A patient chair tips by 7° about an axis at the patient's head. Two upright side plates, 176 mm apart inside, carry everything that tips. From that axis, as mm toward the seat and down, each plate is held by M10 bolts at (580, 610) and (395, 750). Between the plates stand two lifting columns, their tops leaning toward the seat's end. The seat's has its top at (490, 538) and leans 4°; the head rest's is at (18, 408) and leans 12°. Each takes four M8 screws per side, in pairs 48 mm apart: 50 and 115 mm below the top for the seat's, 50 and 225 mm for the head rest's. A fixed cover below comes within 882 mm of the axis. The seat carries 1,350 N; the head rest, with its load, about 800 N. The patient's legs pass between the columns. One hundred plates a year.

One flat plate can hold both columns in their right places, so I cut it by laser from 10 mm S235. The column and bolt holes follow in a jig, and the edges are broken on the router.

The lower edge is an arc of 876 mm radius about the tipping axis. It keeps at least 6 mm from the cover through all 7°; a straight edge would close on the cover as it swings.

Above, a wide bay between the columns leaves room for the legs. Under it about 100 mm of depth remains. The head rest's 800 N acts some 377 mm beyond the nearer bolt, which makes 151 N m on each plate. With 10 × 100² / 6 = 16,700 mm³ that is 9 MPa. Strength is ample; the thickness helps against sideways sway.

At the head rest the plate rises to 395 mm below the axis, so that the column's screws, 175 mm apart, hold it against tilting.

The part in build123d (millimetres):

```python
"""Cradle plate, lying flat. Its x and y are the chair's y and z: toward the head rest, and up. The tipping axis is at x = 1060, y = 1050."""

from functools import cache
from types import SimpleNamespace as Sizes
from build123d import *

CUT = Mode.SUBTRACT
SIDES = (-1, 1)
TO_X = Rot(0, 90, 0)
FROM_X, FROM_Y = Rot(0, -90, 0), Rot(90, 0, 0)  # turn a piece's z along -x or -y
CLEAR = {2: 2.4, 2.5: 2.9, 3: 3.4, 4: 4.5, 5: 5.5, 6: 6.6, 8: 9, 10: 11, 12: 13.5, 16: 17.5}


def outline(points):
    """A face within the points; a third number rounds that corner."""
    with BuildSketch(mode=Mode.PRIVATE) as sketch:
        with BuildLine():
            Polyline([p[:2] for p in points], close=True)
        make_face()
        for x, y, radius in [p for p in points if len(p) > 2]:
            fillet(sketch.vertices().sort_by_distance((x, y, 0))[0], radius)
    face = sketch.sketch.face()
    return face if face.normal_at().Z > 0 else -face


def prism(face, plane, start, end):
    """The face, drawn on the plane, from start to end along the plane's normal."""
    return Solid.extrude(plane.offset(start) * face, plane.z_dir * (end - start))


def rod(d, start, end, at=Location()):
    return at * Solid.make_cylinder(d / 2, abs(end - start), Plane.XY.offset(min(start, end)))


def drill(places, d, depth):
    """Holes that start at the places and run down their z."""
    add([rod(d, -depth, 0, at) for at in places], mode=CUT)


def flat_piece(face, thick, *holes):
    """A plate on z = 0; holes: (places, diameter)."""
    with BuildPart() as plate:
        add(prism(face, Plane.XY, 0, thick))
        for places, d in holes:
            drill([Pos(at.position.X, at.position.Y, thick) for at in places], d, thick)
    return plate.part


def disc(d, x=0, y=0):
    return Pos(x, y) * Face(Wire.make_circle(d / 2))


def spots(points, z=0):
    return [Pos(x, y, z) for x, y in points]


PIVOT_AT = (1060, 1050)  # y, z: the cradle swings about the patient's head
BACK_HINGE = Pos(0, 112, 432)  # the bar that carries back and armrests
BACK_LEAN, ARM_LEAN = 13, 38
BACK = BACK_HINGE * Rot(BACK_LEAN, 0, 0)  # z runs up the back
TOP_HINGE = BACK * Pos(0, 0, 412)
ARM_PAD_AT = (273, 178, 198)
PAD_PLACES = {
    "Seat": [Pos(0, 420, 508) * Rot(4, 0, 0)],
    "Back": [BACK * Pos(0, 22, 240) * Rot(0, 0, 180) * FROM_Y],
    "Top": [TOP_HINGE * Pos(0, -26, -170) * Rot(0, 180, 0) * FROM_Y],
    "Chest": [Pos(0, 872, 752) * Rot(62, 0, 0)],
    "Table": [Pos(0, 1075, 655) * Rot(12, 0, 0)],
    "Arm": [BACK_HINGE * Rot(ARM_LEAN, 0, 0) * Pos(side * ARM_PAD_AT[0], *ARM_PAD_AT[1:]) for side in SIDES],
}
KEEL_BOLTS = [(480, 440), (665, 300)]
CRADLE_HALF = 88
CRADLE_THICK = 10
CRADLE_RADIUS = 876
SEAT, TABLE, CHEST = (PAD_PLACES[name][0] for name in ("Seat", "Table", "Chest"))
PAD_PLATE = 6
COLUMNS = {"seat": Sizes(high=150, stroke=40, bore=32, grams=(2600, 2200)), "head": Sizes(high=260, stroke=140, bore=20, grams=(4300, 3500))}  # between them, 180 of trunk length
LIFTS = {"seat": SEAT * Pos(0, 150, -PAD_PLATE), "head": TABLE * Pos(0, -35, -PAD_PLATE)}
LIFT_SIDE_HOLES = {name: [Pos(side * CRADLE_HALF, y, z) * (TO_X if side > 0 else FROM_X) for side in SIDES for y in (-24, 24) for z in (-50, 35 - s.high)] for name, s in COLUMNS.items()}


def from_flank(at):
    """Where a place lies on an upright plate."""
    return Pos(at.position.Y, at.position.Z)


CRADLE_HOLES = [from_flank(lift * at) for name, lift in LIFTS.items() for at in LIFT_SIDE_HOLES[name] if at.position.X > 0]


@cache
def make_cradle_plate():
    face = outline([(1152, 170), (1139, 480, 300), (1176, 655), (982, 614), (982, 273, 107), (717, 338, 117), (634, 491), (400, 474), (400, 170)])
    face = face.intersect(disc(2 * CRADLE_RADIUS, *PIVOT_AT)).faces()[0]
    return flat_piece(face, CRADLE_THICK, (spots(KEEL_BOLTS), CLEAR[10]), (CRADLE_HOLES, CLEAR[8]))


result = make_cradle_plate()
```
